The collar joins the outer barrel of a hydraulic cylinder to its screwed-in gland, and lets oil in from a pipe. Stations run back from its front face, where the gland's head seats.
- Gland: male M95 x 2 thread at 3.5–16 mm, to be locked against turning. Its O-rings seal on 92 mm at 24.5–30 mm and on 90 mm at 59–64.5 mm.
- Between those seals stands oil at up to 9 MPa. Trapped air must be let out.
- Pipe: a banjo with a 22 mm neck and G1/4 bolt, tightened to 50 N m, at 44 mm. Its washer seats 53 mm from the axis.
- Barrel: S355 tube, 95 mm outside and 90 inside, its end at 68 mm. The joint is permanent and carries 28 kN of tension.
- The surrounding channel leaves 120 mm across.
- 300 a year.

The barrel joint is permanent and the barrel is S355, so the collar is turned from the same weldable steel. Thread and both seal bores are cut in one chucking, which keeps them on one axis. The bores step down from the thread to 92 and then 90 mm, with a taper between them, so the rear O-ring is squeezed only near its seat.

A 10 mm deep socket of 95.3 mm takes the barrel for a weld all round. The outside is 110 mm, which leaves 9 mm of wall over the 92 mm bore and 7 mm under the port's 28 mm spot face. There the hoop stress is 9 × 46 / 7 = 59 MPa, and the wall holds five turns of G1/4.

An M8 x 1 bleed port enters 45 degrees above the side. With the pipe port up, its upper edge lies 11 mm below the top of the 92 mm bore, and the air above it cannot leave here. But the pipe port opens at that top. So for bleeding, with the pressure let off, the banjo bolt is slackened and oil is fed slowly in at the M8 port until it comes out at the banjo without bubbles. The bolt is tightened again before the M8 port is plugged, or the oil above that port runs out. An M6 hole at 11 mm takes a lock screw that bears on the gland's thread. The rear edge is rounded, and a shallow groove runs round the outside at 57 mm.

The part in CadQuery (millimetres):

```python
"""Collar."""

import math
import cadquery as cq

TOP = (0, 1, 0)
M6 = 6
M8F = 8
M95F = 95
G14 = 13.16


def near_side(degrees):
    """The outward direction so many degrees above the near side."""
    return (-math.cos(math.radians(degrees)), math.sin(math.radians(degrees)), 0)


def radial(way, d, z, hole_d, depth):
    """A hole that enters a round piece of diameter d at station z."""
    mouth = (way[0] * d / 2, way[1] * d / 2, z)
    return cq.Workplane(cq.Plane(mouth, (0, 0, 1), way)).circle(hole_d / 2).extrude(-depth)


barrel_d = 95
collar_d = 110
barrel_bore = 90
gland_head = 34
collar_len = 78
gland_shoulder = 102
gland_land = 92
port_z, port_face, port_floor = 44, 24, 53  # the rod-end port: its station from the collar's front, its spot face less 4, and its floor's distance from the axis
collar_socket = gland_shoulder - gland_head
socket_d = barrel_d + 0.3
collar_cove_z, collar_cove = 57, 4
relief_z, relief_width, relief_d = 17.5, 4, M95F + 1
collar_cove_circle = collar_d + 1.5
shoulder_z = collar_len - 9

# The half section of the turned piece, with its chamfers
collar = (
    cq.Workplane("XZ")
    .polyline([
        (collar_d / 2 - 1, 0),
        (collar_d / 2, 1),
        (collar_d / 2, shoulder_z),
        ((barrel_d + 7) / 2, collar_len),
        (socket_d / 2 + 0.5, collar_len),
        (socket_d / 2, collar_len - 0.5),
        (socket_d / 2, collar_socket),
        (barrel_bore / 2, collar_socket),
        (barrel_bore / 2, 55),
        (gland_land / 2, 52),
        (gland_land / 2, 24),
        (M95F / 2, relief_z + relief_width),
        (M95F / 2, 0.5),
        (M95F / 2 + 0.5, 0),
    ])
    .close()
    .revolve(360, (0, 0, 0), (0, 1, 0))
)
collar = collar.edges("%CIRCLE").filter(lambda e: abs(e.Center().z - shoulder_z) < 0.01).fillet(14)

# Cove
collar = collar.cut(
    cq.Workplane("XZ")
    .moveTo(collar_cove_circle / 2, collar_cove_z)
    .circle(collar_cove / 2)
    .revolve(360, (0, 0, 0), (0, 1, 0))
)

# Thread relief
collar = collar.cut(cq.Workplane("XY", origin=(0, 0, relief_z)).circle(relief_d / 2).extrude(relief_width))

# Rod-end port G1/4
collar = collar.cut(radial(TOP, collar_d, port_z, port_face + 4, collar_d / 2 - port_floor))
collar = collar.cut(radial(TOP, collar_d, port_z, G14, 14))

# Rod-end bleed port
collar = collar.cut(radial(near_side(45), collar_d, 35, M8F, 13))

# Gland lock screw
collar = collar.cut(radial(near_side(10), collar_d, 11, M6, 11))

result = collar
```
